The base of a small optical stage bolts to a vertical panel in a clean room and carries the lens tube, X guide and X drive; 120 are needed a year, as light as practical. Positions are (right, up) in mm from the beam axis, seen from the panel: host screws M4 at (−49 and 51, −35 and 13), locating boss M4 at (−27.5, 0), and a tube with a 14 mm spigot, three M2 screws on a 29 mm circle and a 39 × 2.5 mm flange that may stand 1 mm proud. On the rear sit a 9 mm rail, 70 long, centred at (18, 32.5), with M3 screws 20 apart; the drive's foot, M3 at (−45 ± 5.2, 37), 2.5 mm dowels at (−45, 36.3 and 42.7); a spring post, M3 at (−26.5, −28.5), pulled with 19 N; stops, M2 at (−29.5, 26 and 38) and M2.5 at (52.4, 40); a clip, M3 at (−33, −23); and standoffs, M2 at (3.5 and −21.5, −36), which earth a sensor board's shield to the base through bare threads.

Nearly everything here is a hole in one of two parallel faces, so I mill a flat plate of 6061-T6 from both sides and anodise it black, with the standoffs' two M2 threads plugged so that they stay bare. It is 112 × 90 × 6.5 mm. The thickness gives the host's M4 screws 6.5 mm of thread, and all threads run through, which keeps tapping simple.

The tube's flange sits in a recess 39.4 mm across and 1.7 mm deep. It stands 0.8 mm proud, inside the 1 mm allowed, and 4.8 mm of plate remains for the spigot bore and the M2 threads.

Two 2.5 mm dowels under the rail give it an edge to lie against, so its direction doesn't depend on screw clearance. The drive's screws come from the panel side, in counterbores 3.3 mm deep, which leave that face flat. A rear pocket, 23 × 61 mm and 4 mm deep, takes out about 15 g.

CAD program (CadQuery, mm):

```python
"""Base plate. The origin is the middle of its lower edge, in the rear face; the beam axis is at x = -1, z = 45.

Seen from the panel, which is on the -y side, x runs right and z up.
"""

import math
import cadquery as cq

CLEAR = {1.6: 1.8, 2: 2.4, 2.5: 2.9, 3: 3.4, 4: 4.5}  # ISO 273 medium
LEAD_IN = 0.3
DOWEL_D = 2.5
PIN_GRIP = 0.02  # holes of pressed pins are reamed so much under size
BEAM_X, BEAM_Z = -1, 45
STOP_TRAVEL = 2.5  # each way to the service stops, which keep the blocks on their rails while a drive is off
RAIL_W = 9
RAIL_HOLES = (-30, -10, 10, 30)
X_RAIL_X, X_RAIL_Z = 17, 77.5
DRIVE_W, AXIS_H = 20, 17
FOOT_SCREWS = [(s * 5.2, 16) for s in (-1, 1)]  # x, z
FOOT_DOWELS = (15.3, 21.7)  # z
PLATE_L, PLATE_T = 112, 6.5
PLATE_H = 90
X_DRIVE = (-PLATE_L / 2 + DRIVE_W / 2, AXIS_H, 66)
HOST_HOLES = [(x, z) for x in (-50, 50) for z in (10, 58)]
BASE_POCKET = (22, 45, 5, 66, 4)  # x0, x1, z0, z1, depth
FOOT_SCREW_GRIP = 3.2
TUBE_FLANGE_D = 39
TUBE_SINK = 1.7
TUBE_SPIGOT_D = 14
TUBE_SCREWS = [(14.5 * math.cos(math.radians(a)), 14.5 * math.sin(math.radians(a))) for a in (30, 150, 270)]
BOSS_X = -28.5
CARRIAGE_RIGHT = 51.5
CARRIAGE_BOTTOM = 20
X_SPRING = (-27.5, 16.5)  # in the open, below the carriage's lower edge
LEFT_STOP = (-35, 0, 67)
LEFT_STOP_SCREWS = [(4.5, 4), (4.5, 16)]
RIGHT_STOP_L = 8
RIGHT_STOP_T = 2.5
RIGHT_STOP = (CARRIAGE_RIGHT + STOP_TRAVEL + RIGHT_STOP_T - RIGHT_STOP_L, 0, X_RAIL_Z + RAIL_W / 2)
RIGHT_STOP_SCREW = (2.9, 3)
HOLLOW_R = 6.2
BOARD_HOLES = [(6, s * 12.5) for s in (-1, 1)]
SENSOR_X = -4.75
X_SPACER = 25
FLAG_T = 0.5
X_BOARD = (-10, X_SPACER, CARRIAGE_BOTTOM - FLAG_T / 2 + SENSOR_X)
X_SPACERS = [(X_BOARD[0] - y, X_BOARD[2] - x) for x, y in BOARD_HOLES]
CLIP = (-34, 22)
X_DATUM_PINS = [(X_RAIL_X + s * 20, X_RAIL_Z - RAIL_W / 2 - DOWEL_D / 2) for s in (-1, 1)]
X_FOOT_SCREWS = [(X_DRIVE[0] + x, X_DRIVE[2] + z) for x, z in FOOT_SCREWS]

# Tapped holes, all through: diameter and spots (x, z)
TAPPED = [
    (4, [*HOST_HOLES, (BOSS_X, BEAM_Z)]),
    (3, [*((X_RAIL_X + s, X_RAIL_Z) for s in RAIL_HOLES), X_SPRING, CLIP]),
    (2.5, [(RIGHT_STOP[0] + RIGHT_STOP_SCREW[0], RIGHT_STOP[2] + RIGHT_STOP_SCREW[1])]),
    (2, [*X_SPACERS, *((LEFT_STOP[0] + x, LEFT_STOP[2] + z) for x, z in LEFT_STOP_SCREWS)]),
    (2, [(BEAM_X + x, BEAM_Z + z) for x, z in TUBE_SCREWS]),
]
DOWELS = [*X_DATUM_PINS, *((X_DRIVE[0], X_DRIVE[2] + z) for z in FOOT_DOWELS)]

front = cq.Workplane("XZ", origin=(0, -PLATE_T, 0))
tube_seat = cq.Workplane("XZ", origin=(0, TUBE_SINK - PLATE_T, 0))
rear = cq.Workplane("ZX")  # drawn in z and x

x0, x1, z0, z1, pocket_depth = BASE_POCKET
pocket = (
    cq.Workplane("XZ")
    .moveTo((x0 + x1) / 2, (z0 + z1) / 2)
    .rect(x1 - x0, z1 - z0)
    .extrude(pocket_depth)
    .edges("|Y")
    .fillet(HOLLOW_R)
)

plate = (
    cq.Workplane("XZ")
    .box(PLATE_L, PLATE_H, PLATE_T, centered=(True, False, False))
    .cut(pocket)
    # recess and bore of the tube
    .copyWorkplane(front)
    .pushPoints([(BEAM_X, BEAM_Z)])
    .circle((TUBE_FLANGE_D + 0.4) / 2)
    .cutBlind(-TUBE_SINK)
    .copyWorkplane(tube_seat)
    .pushPoints([(BEAM_X, BEAM_Z)])
    .cskHole(TUBE_SPIGOT_D, TUBE_SPIGOT_D + 2 * LEAD_IN, 90)
    # screws of the drive's foot
    .copyWorkplane(front)
    .pushPoints(X_FOOT_SCREWS)
    .cboreHole(CLEAR[3], 6, PLATE_T - FOOT_SCREW_GRIP)
    # reamed holes, with their lead-in at the rear
    .copyWorkplane(rear)
    .pushPoints([(z, x) for x, z in DOWELS])
    .cskHole(DOWEL_D - PIN_GRIP, DOWEL_D - PIN_GRIP + 2 * LEAD_IN, 90)
)

for d, spots in TAPPED:
    plate = plate.copyWorkplane(front).pushPoints(spots).hole(d)

result = plate
```
